Three cross rails under a cart's deck carry a camera, spray arms and a tank. Each end is held by one central M6 screw, so the rail can turn about its own axis. One degree of turn shifts a spray tip by 7 mm. This part must stop that.

The cross rail butts against the side of a longitudinal rail. Both are 25.4 mm square T-slot with corners rounded by 1.5 mm and flush undersides, and take M6 slot nuts.

Datum: the point on the underside where the two centre lines meet. The cross rail begins 12.7 mm from it and runs inward. The longitudinal rail passes on both sides.

Someone leaning on a spray arm twists each end with 12 N m. The underside is open to dust and fertilizer mist. Make twelve a year.

The turn is stopped by tying the two flush undersides together with one flat plate. I choose 5 mm 6061-T6, laser-cut and anodised.

It is an L with a sloped inner edge, reaching 63.5 mm from the datum along each rail. Four 6.6 mm holes lie over the slots. Two are on the longitudinal rail, at 0 and 50.8 mm; two are on the cross rail, at 25.4 and 50.8 mm.

When the cross rail tries to turn, it pries about the edge of its flat underside, 11.2 mm from the screw line. So 12 N m becomes 1070 N, shared by two M6 screws. On the longitudinal rail the screws are 50.8 mm apart and see about 240 N each.

The sloped edge fills the inside corner, where a plain L would twist most.

The part in build123d (millimetres):

```python
"""Corner plate. From the datum, x runs along the longitudinal rail, and -y along the cross rail.
Either face may lie on the rails: turned over, the plate fits the cross rail's other end."""

from build123d import *

M6_CLEAR = 6.6
PLATE = 5  # thickness
RAIL = 25.4
CORNER_INNER_HOLES, CORNER_CROSS_HOLES = [(0, 0), (2 * RAIL, 0)], [(0, -RAIL), (0, -2 * RAIL)]  # on the longitudinal rail and on the cross rail, from the datum
PLATE_CORNER = 3


def rounded_outline(points, radius):
    with BuildSketch() as outline:
        with BuildLine():
            Polyline(*points, close=True)
        make_face()
        fillet(outline.vertices(), radius)
    return outline.sketch


def joining_plate(outline, holes, more=()):
    with BuildPart() as piece:
        extrude(rounded_outline(outline, PLATE_CORNER), PLATE, dir=(0, 0, 1))
        with Locations(*holes):
            Hole(M6_CLEAR / 2)
        for point, d in more:
            with Locations(point):
                Hole(d / 2)
    return piece.part


edge, reach = RAIL / 2, 2.5 * RAIL

result = joining_plate([(-edge, edge), (-edge, -reach), (edge, -reach), (reach, -edge), (reach, edge)], CORNER_INNER_HOLES + CORNER_CROSS_HOLES)
```
